- Job: stop a robot's turret at either end of a travel slightly longer than one full turn, and be the part that gives way in an overrun.
- Datum: the pivot pin's axis and the flat seat round it, about 103 mm across. The turret's axis is 535 mm away.
- Pin: 65.9 mm across; the underside of its head is 40.5 mm above the seat.
- Peg on the turret: 80 mm round, circling at 305 mm radius, its lower end 4 mm above the seat.
- Two abutments, 40 mm high, 55 to 115 mm from the pin. Their faces lie 30 mm outside lines through the pin at ±25.5° to the turret's axis.
- Keep clear of a flange of 235 mm radius round the turret's axis.
- Overrun energy: about 8 kJ from the load and wrist, 10 kJ with the arms. The castings must survive.
- Indoors, dusty and wet. 1,200 a year.

The peg must push this part from one abutment to the other, so it is a bar that swings freely on the pin: bore 66 mm, 40 mm thick under the pin's head. A width of 60 mm lays its flank on the abutments at ±25.5°. From there, though, the returning peg meets the tip's corner. With corner radii of 8 mm it would push only 7° off the line to the pin, and friction above about 0.12 would jam the bar. So the tip has chamfers of 20 mm × 45°, which bring this to 27° and let it swing at a friction of up to about 0.5.

It must bend, not snap, so I take S690QL plate, plasma cut and then bored. The cut's hard skin is ground off the flanks, since a crack would start there. Rolled plate can be over 1 mm too thick and the pin's head leaves only 0.5 mm, so the top is milled to 40 mm round the bore in the same setting. The peg strikes about 223 mm from the pivot, some 110 mm beyond the abutment. The 60 × 40 mm section yields fully at 690 × 40 × 60² / 4 = 24.8 kN m, or about 225 kN at the peg. Taking up 8 kJ needs 8 / 24.8 = 0.32 rad of bend, and 10 kJ needs 0.40 rad. The peg slides toward the tip meanwhile, and passes it at about 0.43 rad, so the bar can take up 24.8 × 0.43 = 10.7 kJ. S355 yields at half the moment, 12.4 kN m. It would take up only 5.3 kJ, and the turret would run on.

Such plate can harden to 940 MPa as it bends, or 33.8 kN m. This puts up to about 310 kN on the peg, 600 kN on an abutment and 290 kN on the pin. An abutment's root is 60 × 100 mm and 32 mm below the load, so it sees 600,000 × 32 × 6 / (60 × 100²) = 192 MPa, which can break the base's grey iron. I ask the base's designer for ductile iron, which yields at 250 MPa or more. The peg's root, 61 mm above the load, sees 310,000 × 61 × 32 / (π × 80³) = 376 MPa, and its ductile iron may yield. I ask the turret's designer to thicken the peg to 100 mm from 45 mm above the seat upward, clear of the bar, which brings this to 193 MPa. The pin, and the walls that carry pin, peg and abutments, must still be checked for these loads before the bar is made, and the walls ribbed where they fall short. A test must show that the peg stays on and that the bar does not crack.

The length of 288 mm gives it flank to slide on and leaves 12 mm to the flange. A 104 mm heel surrounds the bore, joined to the bar by 20 mm radii.

CAD program (CadQuery, mm):

```python
"""Stop dog. The turret's peg swings it against either abutment, so the turret turns more than once round. In an overrun it bends and is replaced. It is of S690QL, which takes up the 8 to 10 kJ; S355 would take up only about 5.3 kJ."""

import cadquery as cq

LEAD_IN = 0.8
DOG_LENGTH = 288
DOG_WIDTH = 60
DOG_CHAMFER = 20  # at the tip, so that the returning peg swings the bar over and doesn't jam it
DOG_THICKNESS = 40
DOG_HEEL = 104
DOG_BORE = 66

flank_end, side = DOG_LENGTH - DOG_CHAMFER, DOG_WIDTH / 2

bar = (
    cq.Workplane("XY")
    .polyline([
        (0, -side),
        (flank_end, -side),
        (DOG_LENGTH, DOG_CHAMFER - side),
        (DOG_LENGTH, side - DOG_CHAMFER),
        (flank_end, side),
        (0, side),
    ])
    .close()
    .extrude(DOG_THICKNESS)
)

# heel and bar, with the corners between them filleted
dog = (
    cq.Workplane("XY")
    .circle(DOG_HEEL / 2)
    .extrude(DOG_THICKNESS)
    .union(bar)
    .edges("|Z")
    .edges(cq.selectors.BoxSelector(
        (DOG_WIDTH / 2, -DOG_HEEL / 2, 0),
        (DOG_HEEL / 2 - 1, DOG_HEEL / 2, DOG_THICKNESS),
    ))
    .fillet(20)
)

# pivot bore with a lead-in
result = (
    dog.faces(">Z")
    .workplane(origin=(0, 0, 0))
    .cskHole(DOG_BORE, DOG_BORE + 2 * LEAD_IN, 90)
)
```
